The top of a desk robot's box-shaped body must come off by hand for service and stay on when someone lifts the robot, up to 290 g, by one of its two antennae. Take the middle of the body's rim as datum, with y rearward and z up. The rim is 69 × 60 mm with R7 corners, and the room inside is 65 × 56 mm with R4 corners. Each side wall has two catch pockets 8.1 mm wide and 0.8 mm deep, centred at y = −13 and 20.4, their upper edges at z = −20. The middle of the rear rim has a notch for a fingernail, 10 mm wide and 1 mm deep. The antennae have feet 5.8 mm (x) by 6 mm (y), starting at x = ±7.8, and stand 4 mm deep in this part. A screen's upper edge lies at z = −4.3, y = −28.5 to −26.3, and must be kept down through foam. The screen stands in a recess in the middle of the front wall, 32 mm wide, 0.8 mm deep and open at the rim. A cell at the rear rises to z = 1.5. Indoor use; 400 a year.

A lid that opens without tools calls for snaps. I print it in PLA, top down, in fine layers for the rounded edge. It is 6 mm high with a 2 mm top, which leaves 4 mm of room above the rim for the cell.

A lip 2.5 mm deep centres it with 0.2 mm of play. Four arms, slit free of the lip, reach 20 mm down to the pockets. They taper from 2.2 to 1.2 mm and bend 0.7 mm aside; the strain stays below 1.5 × 2.2 × 0.7 / 20² = 0.6 %. Their barbs slope both ways, so a firm pull opens the lid. The arms stand upright in the print and bend across their layers, which is their weak side.

Blind mortises 4 mm deep, with 1.2 mm below them, take the antennae with 0.2 mm of play a side. The feet must be glued in: loose, an antenna would slip out when the robot is lifted by it. Two posts end 1.4 mm above the screen, for foam pads.

The model, in CadQuery:

```python
"""Lid. Its rim lies at z = 0."""

import math
import cadquery as cq

LEFT, RIGHT = 1, -1
SIDES = {LEFT: "left", RIGHT: "right"}
PLAY = 0.2
LEAD_IN = 0.3
BODY_W = 69
BODY_D = 60
BODY_R = 7
TUB_H = 42.5
WALL = 2
ROOM_R = 4
ROOM_X, ROOM_Y = BODY_W / 2 - WALL, BODY_D / 2 - WALL
BEZEL = 1.2
LID_H, LID_EDGE_R = 6, 5.8
LIP_T, LIP_H, LID_ROOM_R = 1.2, 2.5, 3
SNAP_YS, SNAP_W, SNAP_L, SNAP_BARB, SNAP_NOSE, SNAP_HOLD_ANGLE = (-13, 20.4), 7, 20, 0.7, 3, 55
SNAP_ROOT_T, SNAP_TIP_T = 2.2, 1.2  # each arm bends aside with 2.5 N; the lid shuts with 10 N and opens with 30 N
ANTENNA_X = 7.8
ANTENNA_W = 6
ANTENNA_FOOT = 5.8
ANTENNA_EDGE_R = 1
TENON_L, MORTISE_FLOOR = 4, 1.2
SCREEN_TOP = 38.2
CHANNEL_Y = BEZEL - BODY_D / 2
SCREEN_PAD = (8, 3)
SCREEN_PAD_GAP = 1.4
SCREEN_PAD_X = 10
SCREEN_PAD_Y = CHANNEL_Y + 2 * PLAY + SCREEN_PAD[1] / 2


def block(xs, ys, zs):
    """A box between two limits on each axis."""
    middle = tuple(sum(limits) / 2 for limits in (xs, ys, zs))
    return cq.Workplane("XY", origin=middle).box(*(abs(b - a) for a, b in (xs, ys, zs)))


def about(middle, size):
    return middle - size / 2, middle + size / 2


lip_x, lip_y = ROOM_X - PLAY, ROOM_Y - PLAY
barb_x, fall = ROOM_X + SNAP_BARB, (PLAY + SNAP_BARB) / math.tan(math.radians(SNAP_HOLD_ANGLE))
root, ceiling = lip_x - SNAP_ROOT_T, LID_H - WALL
snap = [
    (root, ceiling), (root, 0), (lip_x - SNAP_TIP_T, -SNAP_L), (lip_x - SNAP_TIP_T, -SNAP_L - SNAP_NOSE), (lip_x - PLAY, -SNAP_L - SNAP_NOSE),
    (barb_x, -SNAP_L - fall - 0.4), (barb_x, -SNAP_L - fall), (lip_x, -SNAP_L), (lip_x, WALL), (root + 0.5, ceiling),
]
room = (
    cq.Workplane("XY", origin=(0, 0, -LIP_H))
    .rect(2 * (lip_x - LIP_T), 2 * (lip_y - LIP_T))
    .extrude(LIP_H + LID_H - WALL)
    .edges("|Z").fillet(ROOM_R - PLAY)
    .faces(">Z").edges().fillet(LID_ROOM_R)
)
lip = (
    cq.Workplane("XY")
    .rect(2 * lip_x, 2 * lip_y)
    .extrude(-LIP_H)
    .edges("|Z").fillet(ROOM_R + LIP_T - PLAY)
    .faces("<Z").edges().chamfer(LEAD_IN)
)
lid = (
    cq.Workplane("XY")
    .rect(BODY_W, BODY_D)
    .extrude(LID_H)
    .edges("|Z").fillet(BODY_R)
    .faces(">Z").edges().fillet(LID_EDGE_R)
    .union(lip)
    .cut(room)
)
for side in SIDES:
    # Tapered snap arms, slit free of the lip; their barbs slope both ways, so that a pull opens the lid
    for y in SNAP_YS:
        lid = lid.cut(block((side * (lip_x - 2 * LIP_T), side * lip_x), about(y, SNAP_W + 2), (-LIP_H, 0)))
        arm = (
            cq.Workplane("XZ", origin=(0, y, 0))
            .polyline([(side * x, z) for x, z in snap])
            .close()
            .extrude(SNAP_W / 2, both=True)
        )
        lid = lid.union(arm)

    # Post for a pad that keeps the screen down
    pad_x, pad_y = about(side * SCREEN_PAD_X, SCREEN_PAD[0]), about(SCREEN_PAD_Y, SCREEN_PAD[1])
    lid = lid.union(block(pad_x, pad_y, (SCREEN_TOP + SCREEN_PAD_GAP - TUB_H, ceiling)))

    # Boss and mortise for an antenna
    x = side * (ANTENNA_X + ANTENNA_FOOT / 2)
    boss = block(about(x, ANTENNA_FOOT + 2 * WALL), about(0, ANTENNA_W + 2 * WALL), (LID_H - TENON_L - MORTISE_FLOOR, ceiling))
    mortise = (
        cq.Workplane("XY", origin=(x, 0, LID_H))
        .rect(ANTENNA_FOOT + 2 * PLAY, ANTENNA_W + 2 * PLAY)
        .extrude(-TENON_L)
        .edges("|Z").fillet(ANTENNA_EDGE_R + PLAY)
    )
    lid = lid.union(boss).cut(mortise)

result = lid
```
